Close the battery bay of a robotic mower from below. The owner takes this part off to change the pack, and it has to keep out hose water and wet grass.

Heights are above the ground; x runs to the rear from the drive axle, y across. The chassis floor is at z = 58. The bay's mouth is centred on x = 47, y = 0 and measures 44 × 107 mm. Six 4.2 mm screws go up into the floor at (16, ±26), (47, ±63) and (78, ±26). A foam seal, 3 mm thick and 53 × 116 mm outside, lies round the mouth and should end up 2 mm thick. The pack weighs 0.66 kg and its underside belongs at z = 60. Allow for three times its weight in jolts. Stay above z = 40 to clear the lawn. 20,000 a year.

Foam seals only where it is squeezed evenly, so the hatch must stay flat between its screws. It is an ASA plate of 77 × 141 mm and 3.5 mm thickness, with a rim 6 mm deep below it. Seven cross ribs and one along the middle, 2 mm thick, fill the rim. The lowest edge is at z = 46.5, clear of the lawn.

The plate's top lies at z = 56, 2 mm below the floor. Six bosses rise from it to z = 58 and meet the floor when the screws are tight. They set the foam to 2 mm, however hard the owner turns the screwdriver.

Two ribs on the upper side, at x = 31 and 63, reach z = 60 and carry the pack. Three times its weight is 20 N, which the plate takes easily; flatness decides its depth, not strength.

The screw heads sit inside the rim, which shields them from the ground.

The part in CadQuery (millimetres):

```python
"""Battery hatch. A rim and ribs keep it flat between its six screws."""

import math
import cadquery as cq

SIDES = (-1, 1)  # left, right


def pairs(*spots):
    """Each spot on the left and on the right."""
    return [(x, side * y) for x, y in spots for side in SIDES]


def lean(depth, degrees=1.0):
    """What draft takes off a side over that depth."""
    return depth * math.tan(math.radians(degrees))


WALL = 3.5
SCREW_CLEAR = 4.8
SCREW_BOSS = 8.4
KEEL_Z = 58
BAY_X = 47
BATTERY_Z = KEEL_Z + 2
HATCH_SCREWS, HATCH_TOP, HATCH_RIB = pairs((BAY_X - 31, 26), (BAY_X, 63), (BAY_X + 31, 26)), KEEL_Z - 2, 6
DRAFT = 0.6


def level(z):
    """A workplane at height z."""
    return cq.Workplane("XY", origin=(0, 0, z))


def ribs(spots, length, width, tip, root):
    """Drafted ribs centred on the spots, length by width at the tip."""
    grow = 2 * lean(abs(root - tip), DRAFT)
    return level(root).pushPoints(spots).rect(length + grow, width + grow).extrude(tip - root, taper=DRAFT)


def battery_hatch_outline(inset=0.0):
    return (
        cq.Sketch()
        .push([(BAY_X, 0)])
        .rect(77 - 2 * inset, 141 - 2 * inset)
        .reset()
        .vertices()
        .fillet(20 - inset)
    )


top, under = HATCH_TOP, HATCH_TOP - WALL
rim = under - HATCH_RIB

hatch = (
    level(top)
    .placeSketch(battery_hatch_outline())
    .extrude(rim - top, taper=math.degrees(math.atan(0.2 / (top - rim))))
)
hollow = (
    level(rim - 1)
    .placeSketch(battery_hatch_outline(2.3))
    .extrude(HATCH_RIB + 1, taper=math.degrees(math.atan(0.2 / (HATCH_RIB + 1))))
)
hatch = hatch.cut(hollow)

hatch = hatch.union(ribs([(BAY_X, y) for y in (-46, -34, -18, 0, 18, 34, 46)], 74, 2, rim + 0.5, under + 1))
hatch = hatch.union(ribs([(BAY_X, 0)], 2, 92, rim + 1, under + 1))

bosses = (
    level(top - 1)
    .pushPoints(HATCH_SCREWS)
    .circle(SCREW_BOSS / 2 + lean(KEEL_Z - top + 1, DRAFT))
    .extrude(KEEL_Z - top + 1, taper=DRAFT)
)
hatch = hatch.union(bosses)
hatch = hatch.union(ribs([(BAY_X + dx, 0) for dx in (-16, 16)], 1.8, 88, BATTERY_Z, top - 1))  # the battery stands on these

screw_holes = level(top - 4).pushPoints(HATCH_SCREWS).circle(SCREW_CLEAR / 2).extrude(KEEL_Z + 1 - (top - 4))
hatch = hatch.cut(screw_holes)

result = hatch
```
